This is the fixed centre of a drone motor; heights are from the arm's top face. It is held down by four M3 × 8 screws on a 19 mm circle, coming up through a 5 mm arm.

It carries a stator with a 14 mm bore, 7 mm high, whose lower face sits at 6 mm. Inside go two 6 × 12 × 4 ball bearings, with lower faces at 2.5 and 9.5 mm and a 7.5 mm spacer between their inner rings. A 7 mm washer and a screw turn below the lower bearing. The windings reach down to 4.1 mm, and three leads leave sideways under them. The rotor closes over the top at 15.5 mm.

The shaft pulls up with 25 N through the lower bearing, and a hard landing pushes down on the upper one. Torque is 0.31 N m. The motor runs hot, in dust. 80,000 a year.

Both bearings must share one axis, so the part is turned, then milled and tapped at the feet. 7075-T6 keeps it light and carries heat from the stator into the arm.

A step of 8.2 mm bore stands between the two bearing seats. The propeller's pull seats the lower bearing against it from below, and a landing seats the upper one from above. The spacer passes inside it.

The seats are 11.99 mm, a light press. A 100 °C rise opens the aluminium by 12 × 11.5×10⁻⁶ × 100 = 0.014 mm more than the steel, which can free that press, so retaining compound goes in too.

The tube is 13.96 mm outside, leaving a glue gap in the stator and a 1 mm wall. A 15.4 mm shoulder sets the stator's height. The 3.5 mm foot takes the 3 mm of screw that comes through the arm, and four scallops let out leads and air.

The part in build123d (millimetres):

```python
"""Motor base."""

import math
from functools import cache
from build123d import *

MOTOR_PCD = 19
STATOR_Z = 6
STATOR_BORE = 14
BEARING_D = 12
BEARING_W = 4
BEARING_ZS = (2.5, 9.5)
TUBE_TOP = BEARING_ZS[1] + BEARING_W
BASE_D, BASE_T, BASE_SHOULDER, BASE_STEP, SCALLOP_R, SCALLOP_AT = 26, 3.5, 15.4, 8.2, 5, 13.6
GLUE_GAP = 0.04
LEAD_IN = 0.3
BEARING_SEAT = BEARING_D - 0.01
UP = (Align.CENTER, Align.CENTER, Align.MIN)


def polar(radius, degrees):
    return radius * math.cos(math.radians(degrees)), radius * math.sin(math.radians(degrees))


MOTOR_SCREW_POINTS = [polar(MOTOR_PCD / 2, 45 + 90 * k) for k in range(4)]


def outline(corners, plane=Plane.XY):
    """The face inside corners (x, y, radius), made of lines and tangent arcs."""
    points, turns = [Vector(*c[:2]) for c in corners], []
    for k, (point, corner) in enumerate(zip(points, corners)):
        back, on = (points[k - 1] - point).normalized(), (points[(k + 1) % len(points)] - point).normalized()
        radius, half = corner[2] if len(corner) > 2 else 0, math.radians(back.get_angle(on)) / 2
        run = radius / math.tan(half)
        crown = point + (back + on).normalized() * (radius / math.sin(half) - radius) if radius else point
        turns.append((point + back * run, crown, point + on * run))
    edges = []
    for k, (start, crown, end) in enumerate(turns):
        if (start - turns[k - 1][2]).dot(points[k] - points[k - 1]) <= 0:
            raise ValueError(f"the radii at {corners[k - 1]} and {corners[k]} overlap")
        edges.append(Edge.make_line(turns[k - 1][2], start))
        if (end - start).length > 1e-6:
            edges.append(Edge.make_three_point_arc(start, crown, end))
    face = Face(Wire(edges))
    return plane * (face if face.normal_at().Z > 0 else -face)


def section(points):
    """The half section (radius, z) of a turned piece."""
    return outline(points, Plane.XZ)


@cache
def make_motor_base():
    tube, seat, step, c = (STATOR_BORE - GLUE_GAP) / 2, BEARING_SEAT / 2, BASE_STEP / 2, LEAD_IN
    lower, upper = BEARING_ZS[0] + BEARING_W, BEARING_ZS[1]
    with BuildPart() as base:
        revolve(section([(seat + c, 0), (BASE_D / 2, 0), (BASE_D / 2, BASE_T), (BASE_SHOULDER / 2, BASE_T), (BASE_SHOULDER / 2, STATOR_Z), (tube, STATOR_Z),
                         (tube, TUBE_TOP - c), (tube - c, TUBE_TOP), (seat + c, TUBE_TOP), (seat, TUBE_TOP - c), (seat, upper), (step, upper),
                         (step, lower), (seat, lower), (seat, c)]))
        with PolarLocations(SCALLOP_AT, 4):  # air and the leads pass between the four feet
            Cylinder(SCALLOP_R, BASE_T, align=UP, mode=Mode.SUBTRACT)
        with Locations(*MOTOR_SCREW_POINTS):
            Cylinder(3 / 2, BASE_T, align=UP, mode=Mode.SUBTRACT)
    return base.part


result = make_motor_base()
```
